Each finger of a robot hand pivots sideways on a short shaft, which a worm wheel turns from behind the palm. Distances run along the shaft from the knuckle's axis, in mm.

- The finger's base block has a 5 mm bore from −1.3, where moving parts pass, to its rear face at 6. It must never work loose.
- A shim of about 0.3 follows, then two bronze bushes for a 6 mm journal, with outer faces at 6.3 and 17.2. End float: 0.1 at most.
- The worm wheel has a 5 mm bore and ends at 24.6. It must come off for service, from behind, with a hex key.
- The shape of both bores may follow the shaft.
- Twist: 0.68 N m, both ways, without play.
- The finger's drive and the load on its tip together bend the shaft with up to 1.5 N m at 6.
- Greased, dry rooms, slow swinging. 480 a year.

The shaft bends where it enters the block. Taking a 4.5 mm round as the weakest section, 1500 / (π × 4.5³ / 32) = 168 MPa. Tempered 42CrMo4 carries that easily and gives a hard-wearing journal, so the shaft is turned from it and ground where it fits.

The 6 mm journal runs from 6 to 17.3 and is thicker than both 5 mm seats. Its front shoulder stops the block when it is pressed on. Its rear shoulder stops the wheel and leaves 0.1 mm of end float.

Each seat has a flat 0.5 mm deep, which carries the twist. Keys would weaken so thin a shaft more.

The rear end has an M2.5 thread in a hole 7.5 mm deep. The shaft stops at 24.3, 0.3 mm inside the wheel's end, so that the screw's washer clamps the wheel and not the shaft. Chamfers of 0.3 mm at both ends start the fits.

The part in build123d (millimetres):

```python
"""Spread shaft."""

import math
from functools import cache
from typing import NamedTuple
from build123d import *

class Bush(NamedTuple):
    pin: float
    seat: float
    length: float  # under the flange
    flange_d: float
    flange: float


class Wheel(NamedTuple):
    teeth: int
    face: float
    setback: float  # along the worm, from the motor's face to the wheel's axis
    reach: float  # and on to the plug

    @property
    def plug(self):
        return self.setback + self.reach

    @property
    def outside(self):
        return MODULE * (self.teeth + 2)

    @property
    def room(self):
        return self.outside + 0.25


LEAD_IN = 0.3
SPREAD_BUSH = Bush(6, 7.5, 4, 9, 0.7)
MODULE = 0.7
FINGER_WHEEL = Wheel(14, 4, 8.5, 5.2)
FLAT = 0.5  # depth of the flat on every shaft
SPREAD_Y, SPREAD_SEAT, SPREAD_FRONT, END_SCREW, END_TAP = 22.6, 5, -1.2, 2.5, 7.5
SPREAD_FLOAT = 0.1
BLOCK_BACK = -6
DECK_Y = 16.5


def joined(corners):
    """A face from corners (in, middle, out); the middle of a sharp corner is None."""
    edges = []
    for (start, middle, end), following in zip(corners, corners[1:] + corners[:1]):
        if middle is not None:
            edges.append(Edge.make_three_point_arc(start, middle, end))
        if (following[0] - end).length > 1e-6:
            edges.append(Edge.make_line(end, following[0]))
    face = Face(Wire(edges))
    return face if face.normal_at().Z > 0 else -face


def rounded(*points):
    """A polygon through (x, y) or (x, y, corner radius)."""
    corners = []
    for k, point in enumerate(points):
        here, radius = Vector(*point[:2]), point[2] if len(point) > 2 else 0
        back, on = ((Vector(*points[i % len(points)][:2]) - here).normalized() for i in (k - 1, k + 1))
        half = math.acos(back.dot(on)) / 2
        leg = radius / math.tan(half)
        corners.append((here + back * leg, here + (back + on).normalized() * (radius / math.sin(half) - radius) if radius else None, here + on * leg))
    return joined(corners)


def oblong(x0, x1, y0, y1, radius=0):
    return rounded((x0, y0, radius), (x1, y0, radius), (x1, y1, radius), (x0, y1, radius))


def discs(diameter, *centres):
    return [Face(Wire.make_circle(diameter / 2, Plane((*centre, 0)))) for centre in centres]


def along(axis, sketch, start, end, mode=Mode.ADD):
    """Extrudes a sketch in the other two coordinates from start to end along "X", "Y" or "Z"."""
    plane = {"X": Plane.YZ.offset(start), "Y": Plane.XZ.offset(-start), "Z": Plane.XY.offset(start)}[axis]
    faces = [face for shape in (sketch if isinstance(sketch, list) else [sketch]) for face in shape.faces()]
    extrude([plane * face for face in faces], amount=end - start, dir=getattr(Axis, axis).direction, mode=mode)


def cut(axis, sketch, start, end):
    along(axis, sketch, start, end, Mode.SUBTRACT)


def turned(*profile, mode=Mode.ADD):
    """Revolves (radius, z) corners about Z."""
    revolve(Plane.XZ * rounded(*profile), Axis.Z, mode=mode)


SPREAD_SHOULDER = DECK_Y + SPREAD_BUSH.flange + SPREAD_FLOAT
CLAMP_GAP = 0.3  # a shaft ends this far inside what its end screw clamps
SPREAD_END = SPREAD_Y + FINGER_WHEEL.face / 2 - CLAMP_GAP
SPREAD_FLATS = ((SPREAD_FRONT, -BLOCK_BACK), (SPREAD_SHOULDER, SPREAD_END))


@cache
def make_spread_shaft():
    """Pressed into the base block up to the journal; the wheel is clamped against the journal's other shoulder."""
    r, journal = SPREAD_SEAT / 2, SPREAD_BUSH.pin / 2
    with BuildPart() as shaft:
        turned((0, SPREAD_FRONT), (r - LEAD_IN, SPREAD_FRONT), (r, SPREAD_FRONT + LEAD_IN), (r, -BLOCK_BACK), (journal, -BLOCK_BACK), (journal, SPREAD_SHOULDER - 0.15), (journal - 0.15, SPREAD_SHOULDER),
               (r, SPREAD_SHOULDER), (r, SPREAD_END - LEAD_IN), (r - LEAD_IN, SPREAD_END), (0, SPREAD_END))
        for flat in SPREAD_FLATS:
            cut("Z", oblong(r - FLAT, r, -r, r), *flat)
        cut("Z", discs(END_SCREW, (0, 0)), SPREAD_END - END_TAP, SPREAD_END)
    return shaft.part


result = make_spread_shaft()
```
